When the cleaner is lifted from the pool, water must leave through slots in its floor. While it works, the same slots must stay shut against the pump's slight suction from inside. Design the valve for one group of slots; with two groups a machine we need 40,000 a year.

Datum is the middle of the slot group, on the floor's flat underside. Three slots lie side by side, each 9.4 mm wide and 32 mm long, at 12.3 mm pitch. A bottom plate lies 0.8 mm below the floor. It has two upright 4 mm pegs, 27 mm ahead of the datum and 12 mm to each side. Its window is 45 mm wide and runs from 21.5 mm ahead to 23.5 mm behind. Screw bosses on the plate leave 24 mm to each side, and the plate ends 39 mm ahead. Chlorinated water, up to 35 °C.

A flat sheet that bends is enough here: suction lifts it against the floor, and the water's weight drops it. I take 1 mm silicone, which stays soft in chlorinated water, and die-cut it, since a flat outline with two holes needs no mould.

The flap is 42 x 54 mm. To the sides it covers the slots by 4 mm and at the rear by 6 mm, and it still clears the window by 1.5 mm at both sides and the rear. The 2.9 mm bars between the slots support it against suction.

Its front strip lies between plate and floor. The gap there is 0.8 mm, so the sheet is pinched by 0.2 mm, and two 4 mm holes over the pegs stop it from creeping out. The free part, 43.5 mm long, is its own hinge. Corners have a 3 mm radius.

CAD program (FreeCAD, mm):

```python
"""Drain flap.

The origin is the middle of its lower face, 5 mm ahead of the brief's datum and 1 mm below it. -Y points ahead, Z up.
"""

import FreeCAD as App
import Part
from FreeCAD import Vector

DRAIN_FLAP = (42, 54)
FLAP_THICK = 1
FLAP_HINGE = 5
PEG_D = 4


def drain_pegs():
    return [(way * 12, FLAP_HINGE - DRAIN_FLAP[1] / 2) for way in (1, -1)]


def make_drain_flap():
    width, length = DRAIN_FLAP
    flap = Part.makeBox(width, length, FLAP_THICK, Vector(-width / 2, -length / 2, 0))
    corners = [
        e for e in flap.Edges
        if abs(e.BoundBox.ZLength - FLAP_THICK) < 0.01
    ]
    flap = flap.makeFillet(3, corners)
    pegs = [
        Part.makeCylinder(PEG_D / 2, FLAP_THICK + 2, Vector(x, y, -1))
        for x, y in drain_pegs()
    ]
    return flap.cut(pegs)


result = make_drain_flap()
Part.show(result)
```
